This piece holds the moving end of a drag chain above the deck of a travelling carriage, and the clamp that relieves its cables.

Take the deck's top as height zero and the chain bracket's screw line as x = 0. The chain arrives from −x.

- Chain bracket: underside at 102.5 mm, two M6 screws from above, 90 mm apart.
- Cable clamp: 127 x 20 mm, at the same height, two M6 screws from above at x = 42, 113 mm apart.
- Deck: two M8 threads at x = 102, 80 mm apart.
- The chain pulls with 150 N along x at a height of 118 mm. Up to 90 N of it hangs at x = −70.
- Spatter and dust.
- 100 a year.

One strip of 6 mm S235 does the job, cut by laser and bent twice into a Z. The shelf runs from x = −45 to 75 and carries bracket and clamp on M6 threads, so no nuts are needed under it. The upright stands at its far end. The foot turns away from the shelf, so the M8 screws at x = 102 are reached from above until the cables are laid over them.

The strip is 128 wide, which gives the clamp its full seat. At the foot of the upright the moment is 150 × 0.118 + 90 × 0.142 = 30 N m. On 128 x 6 mm, with a section modulus of 768 mm³, that is 40 MPa. Inner bend radii are 6 mm, equal to the thickness.

CAD program (CadQuery, mm):

```python
"""Chain post."""

import cadquery as cq

CLEAR = {3: 3.4, 4: 4.5, 5: 5.5, 6: 6.6, 8: 9, 10: 11, 12: 13.5, 16: 17.5, 20: 22}
GROUND = 0.5
RAIL_Z = 405
CROSS_TOP = 335
TROUGH = (30, 100, 4)
BLOCK_H = 60
CHAIN_H = 46
CHAIN_R = 175
CHAIN_Z = CROSS_TOP + TROUGH[2] + CHAIN_H / 2
ANCHOR = (140, 128, 8)
CLAMP_SCREWS = [(0, -56.5), (0, 56.5)]
LANE_Z = CHAIN_H / 2 - ANCHOR[2]
DECK_T = 25
BEARER_Z, BEARER = RAIL_Z + BLOCK_H, (130, 25 - GROUND)
GIRDER = (100, 80, 5)
GIRDER_Z = BEARER_Z + BEARER[1]
UNDER_DECK = GIRDER_Z + GIRDER[1]
DECK_Z = UNDER_DECK + DECK_T
CHAIN_END_Z = CHAIN_Z + 2 * CHAIN_R  # level with the top of the loop
CHAIN_POST_T, POST_CLAMP_X = 6, 42
CHAIN_POST_SCREWS = [(102, -40), (102, 40)]
BEND_R = 6

under = CHAIN_END_Z - LANE_Z - DECK_Z - CHAIN_POST_T
top = under + CHAIN_POST_T


def corner(x, z):
    """The edge across the sheet at a corner of its section."""
    return cq.selectors.NearestToPointSelector((x, 0, z))


# The section of the bent sheet
post = (
    cq.Workplane("XZ")
    .polyline([
        (-45, under),
        (69, under),
        (69, 0),
        (120, 0),
        (120, CHAIN_POST_T),
        (69 + CHAIN_POST_T, CHAIN_POST_T),
        (69 + CHAIN_POST_T, top),
        (-45, top),
    ])
    .close()
    .extrude(64, both=True)
)

# Bends: inside radius, then outside radius
post = post.edges("|Y").edges(corner(69, under)).fillet(BEND_R)
post = post.edges("|Y").edges(corner(69 + CHAIN_POST_T, CHAIN_POST_T)).fillet(BEND_R)
post = post.edges("|Y").edges(corner(69 + CHAIN_POST_T, top)).fillet(BEND_R + CHAIN_POST_T)
post = post.edges("|Y").edges(corner(69, 0)).fillet(BEND_R + CHAIN_POST_T)

# Screw holes in the upper flange and in the foot
upper_holes = (
    cq.Workplane("XY", origin=(0, 0, under))
    .pushPoints([(0, -45), (0, 45)] + [(x + POST_CLAMP_X, y) for x, y in CLAMP_SCREWS])
    .circle(6 / 2)
    .extrude(CHAIN_POST_T)
)
foot_holes = (
    cq.Workplane("XY")
    .pushPoints(CHAIN_POST_SCREWS)
    .circle(CLEAR[8] / 2)
    .extrude(CHAIN_POST_T)
)

result = post.cut(upper_holes).cut(foot_holes)
```
